Please design the link between a robot's roll reducer and its forearm. It turns with the forearm and should also shield the reducer's front from spatter.

Datum: the reducer's output face, z forward. The output is 100 mm in diameter, with eight M8 threads on an 80 mm circle, the first at 22.5°, and a 6 mm pin hole on the same circle at 0°. Behind it the fixed reducer is 118 mm across from z −6 and 142 from z −22, and the elbow's face lies at z −32. Twelve M5 screw heads stand on the 142 mm flange, on a 130 mm circle, and reach z −17. The forearm's root face stands at z 20; it has a 116 mm register, 4 mm deep, and M8 screws at 76 mm radius, three on each side at 0° and ±24°, and a 6 mm pin hole at 70 mm radius and 90°. To set the roll's zero, a 6 mm gauge pin goes through forearm and collar into the elbow, at 79 mm radius and 244°. A flanged cable tube (34 mm spigot, 64 mm flange, three M4 on 54) goes in from the front and bears at z 10. Grease must not pass it.

Torque is 200 N·m, bending 500 N·m. Keep within 194 mm diameter. 600 a year.

It is round, and precise on both faces, so I turn it from 6061-T6 bar. Aluminium keeps weight off the elbow, and no pattern is needed.

The centre is a 10 mm web that the eight M8 screws clamp to the output. Their heads sit in a 102 mm recess, out of the forearm's way. Bending puts 4 × 500 ÷ (8 × 0.08) = 3.1 kN on the worst screw, well within an M8. The cable tube bears on the same web, and a groove on each face of it takes an O-ring.

Outside the recess a solid ring, at least 24 mm thick, has the threads for the forearm's screws and a 3 mm high spigot for its register. Two 6 mm pins set the angle, one to the output and one to the forearm. A reamed 6 mm hole for the gauge pin runs right through ring and skirt, and comes out beyond the rim of the reducer's flange.

At the rear a short lip centres the collar on the 100 mm output. A skirt then reaches back to z −30, which leaves 2 mm to the elbow and 2 mm round the reducer's flange, so spatter has no straight way in. It is 184 mm across.

The part in FreeCAD (millimetres):

```python
"""Collar."""

import math
import FreeCAD as App
import Part
from FreeCAD import Vector

PITCH = {4: 0.7, 8: 1.25}
CLEARANCE = {8: 9}
DRILL_POINT = 140
LEAD_IN = 0.5
REAMING, REAMER_SHORT = 0.2, 0.6  # what a reamer takes and leaves


def polar(radius, angle):
    return radius * math.cos(math.radians(angle)), radius * math.sin(math.radians(angle))


def circle_of(count, diameter, start=0):
    return tuple(polar(diameter / 2, start + 360 * k / count) for k in range(count))


ZERO_PIN = 6
CORD, GROOVE_DEEP = 2, 1.5  # NBR O-rings, squeezed by a quarter
SMALL_RING = 42

J4_OUTPUT_D = 100
J4_OUTPUT_BOLTS = circle_of(8, 80, 22.5)
J4_DOWEL = (40, 0)
J4_ZERO = polar(79, 244)  # the gauge pin's place: through the forearm's root and the collar into the elbow, at the roll's zero
COLLAR_REAR_R, COLLAR_FRONT_R, COLLAR_SKIRT, COLLAR_THICK, COLLAR_ROOM = 92, 87, 30, 20, 146
ROOT_PILOT, ROOT_PILOT_HIGH = 116, 3
ROOT_BOLTS = tuple(polar(76, side + angle) for side in (0, 180) for angle in (-24, 0, 24))
ROOT_THREAD = 14
ROOT_DOWEL = polar(70, 90)
DOWEL_D, DOWEL_LONG = 6, 16
J4_TUBE_D = 32
J4_TUBE_SEAT = 10
J4_TUBE_BOLTS = circle_of(3, 54)


def turned(points):
    """Revolves corners (radius, height) about the z axis."""
    corners = [Vector(r, 0, z) for r, z in points]
    face = Part.Face(Part.makePolygon(corners + corners[:1]))
    return face.revolve(Vector(0, 0, 0), Vector(0, 0, 1), 360)


def point_length(drill):
    return drill / 2 / math.tan(math.radians(DRILL_POINT / 2))


def blind_hole(at, z, d, finished, drill, depth, way=-1):
    """A drilled hole, tapped or reamed to d over its finished depth. way: -1 goes down from z, 1 goes up."""
    tool = turned([(0, 0), (d / 2, 0), (d / 2, way * finished), (drill / 2, way * finished),
                   (drill / 2, way * depth), (0, way * (depth + point_length(drill)))])
    return tool.translated(Vector(at[0], at[1], z))


def through_hole(at, d, low, high):
    return Part.makeCylinder(d / 2, high - low, Vector(at[0], at[1], low))


FIT = 0.015  # a side, off the spigot
C = LEAD_IN
COLLAR_OUTSIDE = [
    (COLLAR_REAR_R - 1.5, -COLLAR_SKIRT),
    (COLLAR_REAR_R, 1.5 - COLLAR_SKIRT),
    (COLLAR_REAR_R, -16),
    (COLLAR_FRONT_R, 4),
    (COLLAR_FRONT_R, COLLAR_THICK - 1.5),
    (COLLAR_FRONT_R - 1.5, COLLAR_THICK),
    (ROOT_PILOT / 2 - FIT, COLLAR_THICK),
    (ROOT_PILOT / 2 - FIT, COLLAR_THICK + ROOT_PILOT_HIGH - C),
    (ROOT_PILOT / 2 - C, COLLAR_THICK + ROOT_PILOT_HIGH),
]
COLLAR_INSIDE = [
    (COLLAR_ROOM / 2, -COLLAR_SKIRT),
    (COLLAR_ROOM / 2, -13),
    (62, -13),
    (62, -4),
    (J4_OUTPUT_D / 2 + C, -4),
    (J4_OUTPUT_D / 2, C - 4),
    (J4_OUTPUT_D / 2, 0),
    (SMALL_RING / 2 + CORD, 0),
    (SMALL_RING / 2 + CORD, GROOVE_DEEP),
    (J4_TUBE_D / 2 + 1, GROOVE_DEEP),
    (J4_TUBE_D / 2 + 1, J4_TUBE_SEAT - GROOVE_DEEP),
    (SMALL_RING / 2 + CORD, J4_TUBE_SEAT - GROOVE_DEEP),
    (SMALL_RING / 2 + CORD, J4_TUBE_SEAT),
    (ROOT_PILOT / 2 - 7, J4_TUBE_SEAT),
    (ROOT_PILOT / 2 - 7, COLLAR_THICK + ROOT_PILOT_HIGH),
]

piece = turned(COLLAR_OUTSIDE + COLLAR_INSIDE[::-1])

cuts = [through_hole(at, CLEARANCE[8], -1, J4_TUBE_SEAT + 1) for at in J4_OUTPUT_BOLTS]
cuts.append(through_hole(J4_ZERO, ZERO_PIN, -COLLAR_SKIRT - 2, COLLAR_THICK + 1))

# The seat above, and a narrower hole through the wall behind it: its step stops the pin, and a drift knocks the pin out.
dowel_drill = DOWEL_D - REAMING
dowel_depth = DOWEL_LONG / 2 + REAMER_SHORT
cuts.append(blind_hole(J4_DOWEL, 0, DOWEL_D, DOWEL_LONG / 2, dowel_drill, dowel_depth, way=1))
cuts.append(through_hole(J4_DOWEL, DOWEL_D - 1, -1, J4_TUBE_SEAT + 2))

root_drill = round(8 - PITCH[8] + 0.001, 1)
cuts += [blind_hole(at, COLLAR_THICK, 8, ROOT_THREAD, root_drill, ROOT_THREAD + 2 * PITCH[8]) for at in ROOT_BOLTS]
cuts.append(blind_hole(ROOT_DOWEL, COLLAR_THICK, DOWEL_D, DOWEL_LONG / 2, dowel_drill, dowel_depth))
cuts += [through_hole(at, 4, -2.5 * PITCH[4], J4_TUBE_SEAT + 1) for at in J4_TUBE_BOLTS]

for cut in cuts:
    piece = piece.cut(cut)

result = piece
Part.show(result)
```
